Six identical posts tie the lower plate of a geared actuator to its middle plate. Two of them are also end stops for the output.

- Clear distance between the plates: 20.8 mm. The lower plate is 1.5 mm thick, the middle one 2 mm.
- Both plates have 4.1 mm holes for the posts; the upper ones may be countersunk.
- A spring's housing stands on the middle plate across some of the posts, so nothing may rise above that plate.
- Up to 0.8 mm may show below the lower plate.
- End stop load: 36 Nm from the output, acting 29.7 mm from its axis and centred 7.5 mm above the lower plate.
- The joint is permanent and made on a bench press.
- Quantity: 360,000 a year.

At 360,000 a year, a round stepped part belongs on a header. I use C10C wire, which is soft enough to be riveted at both ends afterwards.

The 8 mm body is 20.8 mm long, and its shoulders set the plate distance. 4 mm necks enter the plates. The stop load is 36 / 0.0297 = 1.2 kN. Treated as a beam resting on both plates, the post feels 775 N at its lower end. That is 62 MPa of shear in the neck and about 116 MPa of bending in the body.

The two ends differ because of the room. Below, the neck is spread into a head 5.4 mm across and 0.5 mm high. Above, a cone punch spreads it into a 0.6 mm deep countersink, so it finishes flush and leaves a dimple in its end.

CAD program (CadQuery, mm):

```python
"""Frame post, as riveted. The lower plate reaches from z = 6.5 to z = 8."""

import cadquery as cq

PLATE_T = 1.5
MIDDLE_T = 2
Z_BASE = 6.5
Z_BASE_TOP = Z_BASE + PLATE_T
Z_MIDDLE = 28.8
Z_MIDDLE_TOP = Z_MIDDLE + MIDDLE_T
LEAD_IN = 0.3
HEAD_H = 0.5
POST_D = 8
POST_NECK_D = 4
POST_HEAD_D = 5.4
POST_SINK, POST_DIMPLE = 0.6, (1.55, 1.2)  # a cone punch spreads the upper ends flush, since the spring's housing stands over some of them
POINT = 0.5


def half_section(*points):
    """A profile of (radius, height) points, to revolve about z."""
    return cq.Workplane("XZ").polyline(points).close()


def post_profile(blank):
    neck, body, head = POST_NECK_D / 2, POST_D / 2, POST_HEAD_D / 2
    if blank:
        low = Z_BASE - HEAD_H * (head / neck) ** 2 - POINT / 4
        foot, top = [(0, low), (neck - POINT, low), (neck, low + POINT)], [(neck, Z_MIDDLE_TOP - LEAD_IN), (neck - LEAD_IN, Z_MIDDLE_TOP), (0, Z_MIDDLE_TOP)]
    else:
        foot = [(0, Z_BASE - HEAD_H), (head, Z_BASE - HEAD_H), (head, Z_BASE), (neck, Z_BASE)]
        top = [(neck, Z_MIDDLE_TOP - POST_SINK), (neck + POST_SINK, Z_MIDDLE_TOP), (POST_DIMPLE[0], Z_MIDDLE_TOP), (0, Z_MIDDLE_TOP - POST_DIMPLE[1])]
    return [*foot, (neck, Z_BASE_TOP), (body, Z_BASE_TOP), (body, Z_MIDDLE), (neck, Z_MIDDLE), *top]


blank = False

post = half_section(*post_profile(blank)).revolve(360, (0, 0, 0), (0, 1, 0))

result = post
```
